Eight power switches on a converter board lose 4 W together and need cooling. Take the board's top face and the middle of the group as datum, with x along the air flow.

- The switches are 3.3 mm square and 0.85 mm high, in two rows at y = ±5 mm, at x = ±2.3 and ±6.9 mm.
- A soft pad, 20 x 20 x 1.5 mm, lies on them and must be squeezed by 0.4 mm.
- M2 x 5 screws come up through the 1.6 mm board at x = 0, y = ±12.4 mm.
- Air arrives at 2 m/s and 40 °C. A battery pack as high as 20 mm above the board blocks its way 19 mm or so behind the sink.
- Free room is 26 mm along x, 31 mm across and 27 mm high.

Make 40,000 a year.

The squeeze has to come from the metal, not from screw torque. Two feet stand on the board and hold the underside at 0.85 + 1.5 - 0.4 = 1.95 mm. They are 4.1 mm wide and leave 20.7 mm between them for the pad.

Aluminium 6063 extrudes well in thin fins, and one section gives feet, 2 mm base and ten fins, 28.9 mm wide and 20 mm high. Fins are 1 mm thick with 2.1 mm gaps. The bar is sawn to 19 mm, milled flat underneath, drilled, tapped and anodised black.

Air can't leave straight back past the pack, so five cross cuts of 1.4 mm let it out sideways. The 60 short fins keep 58 cm2 of side and end faces; at 25 W/m2K, 4 W warms them by 28 K.

The screws engage 5 - 1.6 = 3.4 mm of thread. Their holes come out in the middle cross cut, between two fins.

The part in CadQuery (millimetres):

```python
"""Heat sink."""

import cadquery as cq

FINS, FIN_T, FIN_PITCH, SINK_H, ROWS, ROW_L, CROSS_CUT = 10, 1, 3.1, 20, 6, 2, 1.4
SINK_W, SINK_L = (FINS - 1) * FIN_PITCH + FIN_T, ROWS * (ROW_L + CROSS_CUT) - CROSS_CUT
CUTS = [(k - (ROWS - 2) / 2) * (ROW_L + CROSS_CUT) for k in range(ROWS - 1)]
FET_H = 0.85
PAD_T = 1.5
PAD_SQUEEZE = 0.4
FOOT_W, FOOT_H, BASE_T = FIN_PITCH + FIN_T, FET_H + PAD_T - PAD_SQUEEZE, 2
SINK_THREAD = 2
SINK_SCREW_Y = (SINK_W - FOOT_W) / 2
BOTTOM = (True, True, False)


def sink_profile():
    """The extruded section: two feet set the squeeze of the pad, and the fins run with the host's air."""
    return (
        cq.Workplane("XY")
        .box(SINK_L, SINK_W, FOOT_H + BASE_T, centered=BOTTOM)
        .rarray(1, FIN_PITCH, 1, FINS)
        .rect(SINK_L, FIN_T)
        .extrude(SINK_H)
        .cut(cq.Workplane("XY").box(SINK_L, SINK_W - 2 * FOOT_W, FOOT_H, centered=BOTTOM))
        .faces(">Z")
        .edges("|X")
        .fillet(0.4 * FIN_T)
    )


cross_cuts = (
    cq.Workplane("XY", origin=(0, 0, FOOT_H + BASE_T))
    .pushPoints([(x, 0) for x in CUTS])
    .rect(CROSS_CUT, SINK_W)
    .extrude(SINK_H)
)
screw_holes = (
    cq.Workplane("XY")
    .rarray(1, 2 * SINK_SCREW_Y, 1, 2)
    .circle(SINK_THREAD / 2)
    .extrude(SINK_H)
)

result = sink_profile().cut(cross_cuts).cut(screw_holes)
```
